The camera of a small gimbal tilts between the two arms of a fork. Each arm ends in a 20 mm drum, and each drum needs a cover that also fixes what sits inside: a motor on one side, a plain axle on the other. One design has to serve both.

Datum: the end face of the motor or axle, on the tilt axis; z outward, x back along the fork's arm.

- Motor and axle: 16 mm across, three M1.6 threads on an 11 mm circle, one at 180°.
- Fork: its outer face is at z = 2.5 and must end up smooth; it will be recessed to your outline plus 0.3 mm. The arm is 14 mm high. Screw pilots of 1.35 mm wait at (13, ±3.8).
- An open cable duct, 3.6 mm wide, runs from the drum to x = 17; close it.
- Motor torque: up to 0.02 N m.

400 a year.

I make the cover a round lid with a tail. The 17.6 mm disc spans the motor's end. The tail, 11.6 mm wide, runs to x = 17 and closes the duct with 4 mm to spare on each side.

The tail also takes the motor's reaction. Three screws tie the motor to the cover, and two more tie the cover to the fork 13 mm from the axis, where 0.02 N m is only about 1.5 N. The outline is symmetrical about x, so one print fits either side.

PA12 is strong enough for that, and powder printing needs no tool for a piece this small. At 2.5 mm thick it lies flush with the fork. The heads have to sink in too: 3.5 mm counterbores leave a 1.2 mm web under them, and an M1.6 pan head, 1.3 mm high, then ends level with the surface. The two screws into the fork have 1.4 mm heads, which would stand 0.1 mm proud at that depth, so their counterbores go 1.5 mm deep, which leaves a 1 mm web and keeps the face smooth. The through holes are 1.9 mm.

Left round, the same two counterbores would leave only 0.25 mm of wall at the tail's long edges, too thin to print in PA12. So they run out sideways through those edges, at their full 3.5 mm width; the heads keep their seats, and the fork stays as it is.

CAD program (build123d, mm):

```python
"""Fork cover."""

import math
from build123d import *

STATOR_PCD = 11
COVER_T, COVER_D, COVER_TAIL, COVER_SCREWS = 2.5, 17.6, (17, 11.6), [(13, -3.8), (13, 3.8)]
CUT = Mode.SUBTRACT


def post(d, z0, z1, at=((0, 0),), mode=Mode.ADD):
    """Upright cylinders."""
    add([Solid.make_cylinder(d / 2, z1 - z0, Plane((x, y, z0))) for x, y in at], mode=mode)


def ring_of(pcd, first, count=3):
    return [(pcd / 2 * math.cos(a), pcd / 2 * math.sin(a)) for a in (math.radians(first + k * 360 / count) for k in range(count))]


def cover_outline(grow):
    """A drum's lid with a tail over the cable duct; x runs back along the fork's arm."""
    with BuildSketch() as outline:
        Circle(COVER_D / 2 + grow)
        with Locations((COVER_TAIL[0] / 2, 0)):
            RectangleRounded(COVER_TAIL[0] + 2 * grow, COVER_TAIL[1] + 2 * grow, 2)
    return outline.sketch


COVER_HOLES = ring_of(STATOR_PCD, 180) + COVER_SCREWS
COVER_WEB, TAIL_WEB = 1.2, 1  # under the heads of the M1.6 screws, and of the higher ones into the fork

outline = cover_outline(0)
with BuildPart() as part:
    extrude(outline, COVER_T)
    post(1.9, 0, COVER_T, COVER_HOLES, CUT)
    post(3.5, COVER_WEB, COVER_T, COVER_HOLES[:3], CUT)
    # the tail's counterbores run out through its long edges, where a wall would be too thin to print
    with BuildSketch(Plane.XY.offset(TAIL_WEB)):
        for x, y in COVER_SCREWS:
            SlotCenterPoint((x, y + math.copysign(4, y)), (x, y), 3.5)
    extrude(amount=COVER_T, mode=CUT)

result = part.part
```
